This piece is the threshold of a stove's loading mouth and also the roof and rear of an air duct behind the front plate. Logs get dropped on it. Measure y back from the stove's front edge and z up from the hearth.

The front plate lies at y 28–33, and its mouth opening, 508 mm wide, starts at z 203. The firebox floor's top is z 118. The duct gets its air through a port in this floor, which reaches back to y 82.9 and must stay open. Two corner posts stand 508 mm apart; each takes air through a port 32 x 40 mm centred at y 57, z 167.5, which must stay open to the duct. Firebricks start at y 93.5. The door frame's back is at y 9 when shut. At least 200 mm must remain under a lip at z 418.

A small air housing, 60 wide and reaching z 178, is welded flat against the rear at mid-width. Its jets total 38 mm² and need air from the duct. Annual need: 1,500.

The front plate, floor and posts already close two sides and the ends of the duct, so one bent strip can do the rest. I use 4 mm S235, laser-cut 507 mm long, bent twice and welded in. At 508 mm it would have no play in the opening or between the posts, and a strip cut slightly long wouldn't go in. The welds close the 0.5 mm at each end.

The rear leg stands at y 87, clear of the bricks, and its front face at y 83 just clears the floor's port. It bends at z 186, which keeps it flat to about z 180, above the housing's top. From there the sheet slopes up to the mouth, and its underside just clears the upper edge of the post ports.

The shelf lies on the opening's lower edge with its top at z 207, leaving 211 mm for loading. It runs forward to y 12, 3 mm short of the door frame. One 10 mm hole at z 140 gives the housing 79 mm², twice the area of its jets.

The part in OpenSCAD (millimetres):

```openscad
// Sill.

$fn = 96;

HEAVY = 4;
PLATE = 5;
FRONT = 28;
FLOOR = 118;
INNER_FRONT = FRONT + PLATE;
MOUTH_W = 508;
SEAM = 0.5; // play at each end, which the weld closes
SILL_Z = 207;
DUCT_Y = 87;

section = [[DUCT_Y, FLOOR], [DUCT_Y, SILL_Z - 21], [INNER_FRONT + 3, SILL_Z], [12, SILL_Z]];

// Sheet t thick that lies left of a line through the corners, all left bends; inside radius t.
// The line sets out along +z and ends along -y.
module folded(width, t, corners) {
    start = corners[0];
    end = corners[len(corners) - 1];
    run_out = 3 * t; // carries the rounded core past both ends of the sheet

    module core()
        offset(delta = -2 * t)
            polygon(concat(corners, [
                [end.x - run_out, end.y],
                [end.x - run_out, start.y - run_out],
                [start.x, start.y - run_out]
            ]));

    rotate([90, 0, 90])
        linear_extrude(width, center = true)
            intersection() {
                difference() {
                    offset(r = 2 * t) core();
                    offset(r = t) core();
                }
                translate([end.x, start.y])
                    square([start.x - end.x + t, end.y - start.y + t]);
            }
}

module sill() {
    difference() {
        folded(MOUTH_W - 2 * SEAM, HEAVY, section);

        // pilot air
        translate([0, DUCT_Y, FLOOR + 22])
            rotate([90, 0, 0])
                cylinder(r = 5, h = 4 * HEAVY, center = true);
    }
}

sill();
```
